- Inside a grinder's tailstock, this arm turns the swing of a hand lever into the quill's 30 mm of travel.
- Datum: the upright lever shaft, 20 mm in diameter, 56 mm to the side of the quill's axis.
- A 12 mm pin, 24 mm long, has to stand up from the arm into a cross slot in the quill. The slot lies 15 mm ahead of the shaft with the quill forward, and 15 mm behind it with the quill back. The pin's top is 27 mm below the quill's axis.
- The shaft has a 6 mm cross hole, 44 mm below the quill's axis and parallel to it when the quill is forward. Its pin is 36 mm long and comes in from the rear.
- Room: a pocket from 36.8 to 54 mm below the quill's axis, reaching 31 mm ahead of the shaft, 20 mm to its outer side and 74 mm toward the quill; open at the rear.
- Force at the slot: up to 885 N.
- 200 a year.

The slot passes the shaft in the middle of its travel, so the arm swings 15 degrees to each side and the pin strays only 2 mm sideways. Its length is the root of 15² + 56², 58 mm between holes.

The arm is a flat shape with two bores, milled from C45 bar. A casting would need the same machining. It is 14 mm thick and turns in its pocket with 0.2 mm above and 3 mm below.

At 885 N the shaft gets 885 x 56 = 50 N m. The web is about 25 mm wide beside the hub, where it bends with 885 x 38 / (14 x 25² / 6) = 23 N/mm². The cross pin works harder: 50 000 / 20 = 2500 N on each side, or 88 N/mm² in shear.

The hub is 36 mm across, so this pin ends flush. Its hole stands 15 degrees off square to the arm, and so faces the open rear with the quill forward. The quill pin's hole is reamed to 11.98 mm for a press fit.

CAD program (FreeCAD, mm):

```python
"""Quill arm."""

import FreeCAD as App
import Part
from FreeCAD import Vector

PIN_FIT = 0.02
SHAFT_D = 20
HUB_D = 36
PIN_D = 6
QUILL_STROKE = 30
QUILL_ARM_Z = (-51, -37)
QUILL_PIN = (-QUILL_STROKE / 2, 56)

x, y = QUILL_PIN
low, high = QUILL_ARM_Z
height = high - low

corners = [(-14, -4), (14, 4), (x + 10, y + 3), (x - 10, y - 3)]
points = [Vector(u, v, low) for u, v in corners]
web = Part.Face(Part.makePolygon(points + points[:1])).extrude(Vector(0, 0, height))
hub = Part.makeCylinder(HUB_D / 2, height, Vector(0, 0, low))
boss = Part.makeCylinder(12, height, Vector(x, y, low))
arm = web.multiFuse([hub, boss]).removeSplitter()

# The upright edges where the web meets the hub and the boss
edges = [e for e in arm.Edges if e.BoundBox.ZLength > height / 2 and 3 < e.CenterOfMass.y < y - 1]
arm = arm.makeFillet(7, edges)

shaft_bore = Part.makeCylinder(SHAFT_D / 2, height, Vector(0, 0, low))
quill_bore = Part.makeCylinder((12 - PIN_FIT) / 2, height, Vector(x, y, low))
cross_hole = Part.makeCylinder((PIN_D - PIN_FIT) / 2, 60, Vector(-30, 0, (low + high) / 2), Vector(1, 0, 0))
arm = arm.cut(shaft_bore).cut(quill_bore).cut(cross_hole)

result = arm
Part.show(result)
```
